The last bending joint of a robot's wrist turns ±110°. Two thin harnesses reach it from the side, and must be tied to the moving wrist body outside the joint's hollow pivot.

Measure from the point where the tool axis and the bend axis cross: a forward along the tool axis, b sideways along the bend axis.
- The part is clamped behind a motor adapter whose rear face is at a = 44 mm. The body has a slot there, 1 mm deep and 8.3 mm wide, with a round end of 4.15 mm radius about b = 24.5. An M3 screw passes through at b = 25.
- The motor's flat side is at b = 20, the body's wall at b = 22. From a = 42 to 43 the wall is cut back to b = 22.65, as room for a bend.
- The fixed pivot has a 24 mm bore about the bend axis, from b = 22 to 44.
- The harnesses, up to 3.6 mm thick, cross square to both axes at a = 7, b = 52 and 58. Each is tied down by a 2.5 mm cable tie.
- Pull at each tie: 2 N. 400 a year.

The way from the screw to the ties turns two corners, with only 2 mm between motor and wall. That sets the sheet: 1 mm DC01, 8 mm wide, bent twice and zinc plated.

The tab fills the 1 mm slot and ends in a 4 mm radius. The web runs beside the motor at b = 20.3 to 21.3, which leaves 0.3 mm to the motor and 0.7 mm to the wall. The leg then passes out through the pivot at a = 9 to 10. Its corners turn on a radius of √(10² + 4²) = 10.8 mm, so they clear the 12 mm bore radius by 1.2 mm.

Two windows of 4 × 2.4 mm leave a bar at b = 52 and another at 58. The wires lie along these bars, and the ties pass through the windows. The leg ends at b = 60.

The 3.4 mm hole in the tab comes within about 1 mm of the bend, so it is drilled after bending. A pull of 2 N at each tie gives 2 × (31 + 37) / (8 × 1² / 6) = 102 MPa at the leg's bend, below the yield of about 140.

The part in FreeCAD (millimetres):

```python
"""Wire anchor. Its tab lies under a screw of the motor adapter, its web beside the motor, and its leg stands out through the wrist's pivot.
The origin is where the two axes cross; a runs along -X and b along -Z."""

import math
import FreeCAD as App
import Part
from FreeCAD import Vector

CENTRE = (0, 0)
CLEAR = {3: 3.4, 4: 4.5, 5: 5.5, 6: 6.6, 10: 11}


def polar(radius, angle, centre=CENTRE):
    return centre[0] + radius * math.cos(math.radians(angle)), centre[1] + radius * math.sin(math.radians(angle))


def ring(pcd, count, start=0, centre=CENTRE):
    return [polar(pcd / 2, start + 360 * k / count, centre) for k in range(count)]


SEAT_6 = 51
ANCHOR_SHEET, ANCHOR_WIDTH, ANCHOR_LEG = 1, 8, 9  # holds the wires on the wrist, through the pivot
ANCHOR_WEB = 20.3
ANCHOR_EYE = 24.5
ANCHOR_TIES = (52, 58)
ANCHOR_TIP = 60
ADAPTER = (58, 7)
ADAPTER_SCREWS = ring(50, 2)
TIE_NOTCH = (4, 0.8)
TIE_WINDOW = 2.4


def anchor_windows(ties):
    """Ahead of each tie on the leg along -Z; the wires lie along the bars that these leave."""
    ahead = abs(ties[0] - ties[1]) / 2
    return [Part.makeBox(3 * t, TIE_NOTCH[0], TIE_WINDOW,
                         Vector(-ANCHOR_LEG - 2 * t, -TIE_NOTCH[0] / 2, ahead - z - TIE_WINDOW / 2)) for z in ties]


def bend(shape, z, radius):
    """Rounds the corners that run across the strip at height z."""
    edges = [e for e in shape.Edges
             if abs(e.CenterOfMass.z - z) < 1e-4 and abs(e.BoundBox.YLength - ANCHOR_WIDTH) < 1e-3 and e.BoundBox.XLength < 1e-3]
    return shape.makeFillet(radius, edges)


t, half, tab, screw = ANCHOR_SHEET, ANCHOR_WIDTH / 2, ADAPTER[1] - SEAT_6, ADAPTER_SCREWS[0][0]
tip, eye = -ANCHOR_TIP, -ANCHOR_EYE

corners = [(tab, eye), (tab, -ANCHOR_WEB), (-ANCHOR_LEG, -ANCHOR_WEB), (-ANCHOR_LEG, tip), (-ANCHOR_LEG - t, tip),
           (-ANCHOR_LEG - t, -ANCHOR_WEB - t), (tab + t, -ANCHOR_WEB - t), (tab + t, eye)]
points = [Vector(x, -half, z) for x, z in corners]
anchor = Part.Face(Part.makePolygon(points + points[:1])).extrude(Vector(0, ANCHOR_WIDTH, 0))
anchor = bend(anchor, -ANCHOR_WEB, 2 * t)
anchor = bend(anchor, -ANCHOR_WEB - t, t)

left, right = Vector(tab, -half, eye), Vector(tab, half, eye)
tab_end = Part.Wire([Part.Arc(left, Vector(tab, 0, eye - half), right).toShape(),
                     Part.LineSegment(right, left).toShape()])
anchor = anchor.fuse(Part.Face(tab_end).extrude(Vector(t, 0, 0))).removeSplitter()

anchor = anchor.cut(Part.makeCylinder(CLEAR[3] / 2, 3 * t, Vector(tab - t, 0, -screw), Vector(1, 0, 0)))
for window in anchor_windows(ANCHOR_TIES):
    anchor = anchor.cut(window)

result = anchor.removeSplitter()
Part.show(result)
```
